In a hand-worked squaring station, a lever's round tail pushes this part forward, and a shoe on its front presses small workpieces against a jaw.

Datum: the lever's pivot axis, 31 mm above a flat head plate. Distances run forward from the pivot, heights up from the plate, with the lever shut.

- The tail pushes at 15 mm, about 31 high. Travel is 5 mm, back to where the lever stands upright; the lever's stop lies 6.6 degrees past that.
- The part slides in a fork slot 8.5 wide, with its floor 14 high. The fork ends at 40 mm; beyond it the plate is free.
- A fixed 6 mm cross pin at 34 mm, 22 high, must keep the part from lifting.
- A return spring, 6 mm in diameter and 12 mm long when shut, bears on that pin.
- The shoe's back face is at 57 mm; one M4 screw holds it, 7 high.
- Allow 1 kN of push. Abrasive dust; a drop of oil now and then.
- Ten a year.

Everything this part does lies in one plane, so it is a profile laser cut from 8 mm C45 plate and blackened. That leaves 0.5 mm of play in the slot.

The tail pushes at 31 mm and the shoe resists near 7 mm, which tries to tip the part. Its rear slides on the fork's floor, and a nose, 9 mm long at the foot, reaches down to the head plate in front. The foot clears the fork by 8 mm when shut, more than the 5 mm travel.

One window does three jobs. It is 6.3 mm high, so the 6 mm pin holds the part down. It is long enough for the travel, and its rear end takes the spring, which pushes the part back after the lever. The back edge stands 38 mm high, so the tail meets a flat face until the lever stands upright. Past that, the lever's straight edge bears on the rounded top corner and pushes the part 0.7 mm forward again.

The M4 thread runs through the 9 mm nose.

The model, in build123d:

```python
"""Ram. It slides on the fork's floor and, with its nose, on the head; the pin in its window holds it down.

x = 0 lies 12 mm behind the lever's pivot, and forward is -x; y is the height over the head plate.
"""

import math
from collections import namedtuple
from build123d import *

PITCH = {2.5: 0.45, 3: 0.5, 4: 0.7, 5: 0.8, 6: 1, 8: 1.25, 10: 1.5, 12: 1.75, 20: 2.5}  # ISO 261 coarse
SUNK = 2  # countersink over clearance hole, for ISO 10642
DOWEL_SLOT = 2  # a dowel's slot is so much longer than wide
DOWN = (Align.CENTER, Align.CENTER, Align.MAX)
TURN = {"+Z": Rot(0, 0, 0), "-Z": Rot(180, 0, 0), "+Y": Rot(-90, 0, 0), "-Y": Rot(90, 0, 0), "+X": Rot(0, 90, 0), "-X": Rot(0, -90, 0)}
Holes = namedtuple("Holes", "places d depth kind head fine", defaults=("drill", None, None))


def at(way, *points):
    return [Pos(*p) * TURN[way] for p in points]


def pitch(holes):
    return holes.fine or PITCH[holes.d]


LEVER_H = 20
LEVER_T = 8
LEVER_DROOP = 6
PIVOT_X = -12


def outline(points, plane=Plane.XY):
    """A closed sketch through corners (u, v), or (u, v, radius) where they are rounded."""
    with BuildSketch(plane) as sketch:
        Polygon(*[p[:2] for p in points], align=None)
        for u, v, radius in [p for p in points if len(p) > 2]:
            fillet(sketch.vertices().sort_by_distance((u, v, 0))[0], radius)
    return sketch.sketch


def drill(*patterns):
    """Cuts holes. A thread stands at its major diameter, over a core hole that goes three pitches deeper."""
    for holes in patterns:
        if holes.kind == "slot":
            with BuildSketch(*map(Plane, holes.places)) as plan:
                SlotCenterToCenter(DOWEL_SLOT, holes.d)
            extrude(plan.sketch, -holes.depth, mode=Mode.SUBTRACT)
            continue
        with Locations(*holes.places):
            Cylinder(holes.d / 2, holes.depth, align=DOWN, mode=Mode.SUBTRACT)
            if holes.kind == "tap":
                Cylinder((holes.d - pitch(holes)) / 2, holes.depth + 3 * pitch(holes), align=DOWN, mode=Mode.SUBTRACT)
            if holes.kind == "sunk":
                Cone(holes.d / 2, SUNK * holes.d / 2, (SUNK - 1) * holes.d / 2, align=DOWN, mode=Mode.SUBTRACT)
            if holes.head:
                Cylinder(holes.head[0] / 2, holes.head[1], align=DOWN, mode=Mode.SUBTRACT)


def block(x, y, z, mode=Mode.ADD):
    """A box between two values of each coordinate."""
    with Locations((sum(x) / 2, sum(y) / 2, sum(z) / 2)):
        Box(abs(x[1] - x[0]), abs(y[1] - y[0]), abs(z[1] - z[0]), mode=mode)


FAR = (-500, 500)
FORK_STEP_H = 29
THROW, FORK_FLOOR = 5, 14
LEVER_STOP_D, LEVER_STOP_ALONG = 5, 11  # one pin stops the lever both ways: shut just past centre, and open just past upright
LEVER_STOP_UNDER = (LEVER_H + LEVER_STOP_D) / 2
LEVER_SWING = 180 - math.degrees(math.atan2(LEVER_STOP_UNDER, LEVER_STOP_ALONG) + math.acos((LEVER_STOP_ALONG**2 + THROW**2) / (2 * THROW * math.hypot(LEVER_STOP_ALONG, LEVER_STOP_UNDER))))
RAM_BACK = PIVOT_X - LEVER_H / 2 - THROW * math.cos(math.radians(LEVER_DROOP))
RAM_TRAVEL = THROW * (math.cos(math.radians(LEVER_DROOP)) - math.cos(math.radians(LEVER_SWING - LEVER_DROOP)))  # the round tail's own; the ram follows it for 5 mm
RAM_L, RAM_H, RAM_NOSE_L, RAM_NOSE_H, RAM_PIN_D, RAM_PIN_X, RAM_PIN_Z = 48, 38, 15, 12, 6, -46, 22
SHOE_T = 6
RAM_TIP = RAM_BACK - RAM_L  # the shoe's face
RAM_NOSE, SHOE_SCREW_Z = RAM_TIP + SHOE_T, RAM_NOSE_H / 2 + 1
RAM_HOLES = [Holes(at("-X", (RAM_NOSE, SHOE_SCREW_Z, 0)), 4, RAM_NOSE_L - SHOE_T + 2, "tap")]
SPRING_FITTED = 12
SPRING_FROM = RAM_PIN_X + RAM_PIN_D / 2
RAM_WINDOW = ((RAM_PIN_X - RAM_PIN_D / 2 - RAM_TRAVEL, SPRING_FROM + SPRING_FITTED), (RAM_PIN_Z - RAM_PIN_D / 2 - 0.15, RAM_PIN_Z + RAM_PIN_D / 2 + 0.15))
RAM_OUTLINE = [(RAM_BACK, FORK_FLOOR), (RAM_BACK, RAM_H, 2), (RAM_BACK - 12, RAM_H, 8), (RAM_TIP + 14, FORK_STEP_H - 1, 8), (RAM_NOSE, RAM_NOSE_H), (RAM_NOSE, 0), (RAM_TIP + RAM_NOSE_L, 0, 1), (RAM_TIP + RAM_NOSE_L, FORK_FLOOR, 1)]

with BuildPart() as ram:
    extrude(outline(RAM_OUTLINE), LEVER_T / 2, both=True)
    block(*RAM_WINDOW, FAR, Mode.SUBTRACT)
    drill(*RAM_HOLES)

result = ram.part
```
